Inside each leg post of our robot a 12-pole connector faces upward, and its other half comes down on it blind when the upper body is set on. I need the block that holds it there.

The post is square tube, 36 mm inside with 2 mm walls. Zero is the underside of the connector's flange. The flange is 31 mm square with four 3.4 mm holes on a 24 mm square, and a round tail of 17.6 mm diameter hangs 8 mm below it, with the leads going on down the post. The post's front and rear walls each have a hole for a countersunk M3 screw at −16 mm. Nothing may stand out of the post, because covers slide over it. Mating and parting load the block with about 60 N, 5 N a pole. It is dry in there. We use 80 a year.

60 N is little, so what matters is position: the connector must stand square and central for its blind partner. A PA12 block, 35.7 mm square and 24 mm long, fits the tube with 0.15 mm a side. A 1 mm chamfer round its lower edge helps it in. I print it and leave it unpainted, since nobody sees it.

An 18 mm bore takes the connector's tail and lets the leads through. Four pilot holes of 2.3 mm, 9 mm deep, take tapping screws through the flange.

Nylon threads would wear at the side screws, so the front and rear faces have holes for M3 heat-set inserts at −16 mm. The wall there is 8.85 mm, which holds a 6 mm insert. The screws' heads sink into the post, and each carries only 30 N in shear.

The model, in OpenSCAD:

```openscad
// Connector seat. z = 0 bears the waist plug's flange. Its screws lie flush, so that the leg's shells slide over them.

$fn = 96;
eps = 0.01;

SIDES = [1, -1];  // rear, front (along y)
PILOT = 2.3;  // for 2.9 tapping screws

POST = 40;
POST_WALL = 2;
PLUG_BOLTS = 24;
PLUG_BORE = 18;
PLUG_LEAD = 1;
PLUG_R = 2;
SEAT_L = 24;
SEAT_SCREW = -16;

PLUG = POST - 2 * POST_WALL - 0.3;

// A hole from the origin along +z, open at its start.
module drill(d, depth) {
    translate([0, 0, -eps])
        cylinder(d = d, h = depth + eps);
}

// For heat-set inserts 6 long, with room for the screw's tip.
module insert_hole(d) {
    drill(d + 1, 6);
    drill(d + 0.3, 10);
}

// Rounded square block with a chamfered lower rim.
module block() {
    c = PLUG / 2 - PLUG_R;
    hull()
        for (x = [-c, c], y = [-c, c])
            translate([x, y, -SEAT_L]) {
                cylinder(r1 = PLUG_R - PLUG_LEAD, r2 = PLUG_R, h = PLUG_LEAD);
                translate([0, 0, PLUG_LEAD])
                    cylinder(r = PLUG_R, h = SEAT_L - PLUG_LEAD);
            }
}

difference() {
    block();

    translate([0, 0, -SEAT_L - eps])
        cylinder(d = PLUG_BORE, h = SEAT_L + 2 * eps);

    for (x = [-1, 1], y = [-1, 1])
        translate([x * PLUG_BOLTS / 2, y * PLUG_BOLTS / 2, 0])
            rotate([180, 0, 0])
                drill(PILOT, 9);

    for (s = SIDES)
        translate([0, s * PLUG / 2, SEAT_SCREW])
            rotate([s * 90, 0, 0])
                insert_hole(3);
}
```
